Two steel fingers, 12.98 mm square and centred 14.25 mm either side of the middle, slide greased in open channels of a pneumatic body, and this piece closes the channels from above over the first 55.5 mm. Measured from the front face and the joint, a 4 mm pivot needle stands up 3.8 mm at x=28.3 on the centre line and pushes sideways with up to 110 N; M4 threads 7.5 mm deep wait at x=5.5 and 49, y=±26.5, and the machine's M5 bolts pass at x=16.5, y=±27. The body behind is 64 mm wide and rises 7.97 mm above the joint, with its top sunk 1 mm between y=±20.75 and two ribs 5.5 mm wide and 0.5 mm high at y=±7.25, which should run on to the front; 3,000 a year.

The top has to continue the body's profile, so a length of 6063-T6 from its own extrusion die brings lands, recess and ribs without milling. It is cut 55.3 mm long, 0.2 mm short of the step behind it.

The underside is milled flat, since it is the fingers' upper guide, and hard anodised against wear. A reamed seat 4.2 mm deep takes the needle's end. It supports the pivot and locates the cover, and 2.2 mm of metal stays above the seat's pilot hole.

Four M4 x 10 screws hold it. Their counterbores are 4.2 mm deep, which sinks the 4 mm heads and leaves 3.8 mm under them, so 6.2 mm of screw reaches the body. The two holes for the machine's bolts are 5.5 mm, wide enough not to pinch an M5 bolt when the needle has set the cover's place.

CAD program (build123d, mm):

```python
"""Cover."""

from math import radians, tan
from build123d import *

WIDTH = 64
HEIGHT = 29.5
AXIS_Z = 15
SIDES = (-1, 1)
EDGE = 0.3  # broken edges and lead-ins
DRILL_POINT = 118
ALLOWANCE = 0.04  # on sliding and locating holes, drawn as cut; hard anodising closes them by 0.025, to 0.015 over nominal, within H9
CORNER_R = 1
LAND_Y, RECESS = 20.75, 1  # the top is sunk between two lands
RIB_Y, RIB_W, RIB_H = 7.25, 5.5, 0.5
SEAM = 0.3  # V-line along each side, level with the cover joint
CHANNEL_W = 13.06  # 0.045 of side play once body and finger are coated
STEP_L, STEP_Z = 55.5, AXIS_Z + CHANNEL_W / 2
COVER_GAP = 0.2
COVER_L, COVER_T = STEP_L - COVER_GAP, HEIGHT - STEP_Z
SCREW_X = (5.5, 49)
SCREW_Y = 26.5
SCREW_HOLE_D, COUNTERBORE_D, COUNTERBORE_DEPTH = 4.5, 8, 4.2
CAM_X = 28.3
NEEDLE_D = 4
NEEDLE_PILOT = 3.8
NEEDLE_SEAT_DEPTH, NEEDLE_SEAT_DRILLED = 4.2, 4.8  # the cover holds the needle's upper end, and is located by it
MOUNT_X = (16.5, 60)
MOUNT_Y = 27
COVER_MOUNT_D = 5.5  # ISO 273 medium
ON_BASE = (Align.CENTER, Align.CENTER, Align.MIN)


def drill_point(d, point=DRILL_POINT):
    return d / 2 * tan(radians(90 - point / 2))


def drill(d, depth, lead=0.0, point=DRILL_POINT):
    """The room that a twist drill leaves along +z, with a lead-in chamfer at its mouth."""
    with BuildPart() as hole:
        with BuildSketch(Plane.XZ):
            mouth = [(d / 2 + lead, 0), (d / 2, lead)] if lead else [(d / 2, 0)]
            Polygon((0, 0), *mouth, (d / 2, depth), (0, depth + drill_point(d, point)), align=None)
        revolve(axis=Axis.Z)
    return hole.part


def top_outline():
    """Half the top of body and cover, from the outer corner to the centre line."""
    floor, rib_in, rib_out = HEIGHT - RECESS, RIB_Y - RIB_W / 2, RIB_Y + RIB_W / 2
    return [(WIDTH / 2, HEIGHT), (LAND_Y, HEIGHT), (LAND_Y - RECESS, floor), (rib_out + RIB_H, floor),
            (rib_out, floor + RIB_H), (rib_in, floor + RIB_H), (rib_in - RIB_H, floor), (0, floor)]


def corners_at(sketch, *points):
    """The vertices of a sketch that lie at these points."""
    return [min(sketch.vertices(), key=lambda v: abs(v.X - x) + abs(v.Y - y)) for x, y in points]


def cover_section():
    with BuildSketch() as section:
        Polygon((0, 0), (WIDTH / 2 - SEAM, 0), (WIDTH / 2, SEAM), *[(y, z - STEP_Z) for y, z in top_outline()], align=None)
        fillet(corners_at(section, (WIDTH / 2, COVER_T)), CORNER_R)
        mirror(about=Plane.YZ)
    return section.sketch


def broken_ends(length, bottom):
    """The outer envelope of body or cover, with the edges of both ends chamfered."""
    with BuildPart() as envelope:
        with BuildSketch(Plane.YZ):
            with Locations((0, bottom)):
                RectangleRounded(WIDTH, HEIGHT, CORNER_R, align=(Align.CENTER, Align.MIN))
        extrude(amount=length)
        ends = envelope.edges().group_by(Axis.X)
        chamfer(ends[0] + ends[-1], EDGE)
    return envelope.part


down = (0, 0, -1)
with BuildPart() as cover:
    with BuildSketch(Plane.YZ):
        add(cover_section())
    extrude(amount=COVER_L)
    add(broken_ends(COVER_L, -STEP_Z), mode=Mode.INTERSECT)
    with Locations(*[(x, s * SCREW_Y, COVER_T) for x in SCREW_X for s in SIDES]):
        CounterBoreHole(SCREW_HOLE_D / 2, COUNTERBORE_D / 2, COUNTERBORE_DEPTH)
    with Locations(*[Plane((MOUNT_X[0], s * MOUNT_Y, COVER_T), z_dir=down) for s in SIDES]):
        add(drill(COVER_MOUNT_D, COVER_T, EDGE), mode=Mode.SUBTRACT)
    with Locations((CAM_X, 0, 0)):
        add(drill(NEEDLE_D + ALLOWANCE, NEEDLE_SEAT_DEPTH, EDGE, point=180), mode=Mode.SUBTRACT)
        Cylinder(NEEDLE_PILOT / 2, NEEDLE_SEAT_DRILLED, align=ON_BASE, mode=Mode.SUBTRACT)

result = cover.part
```
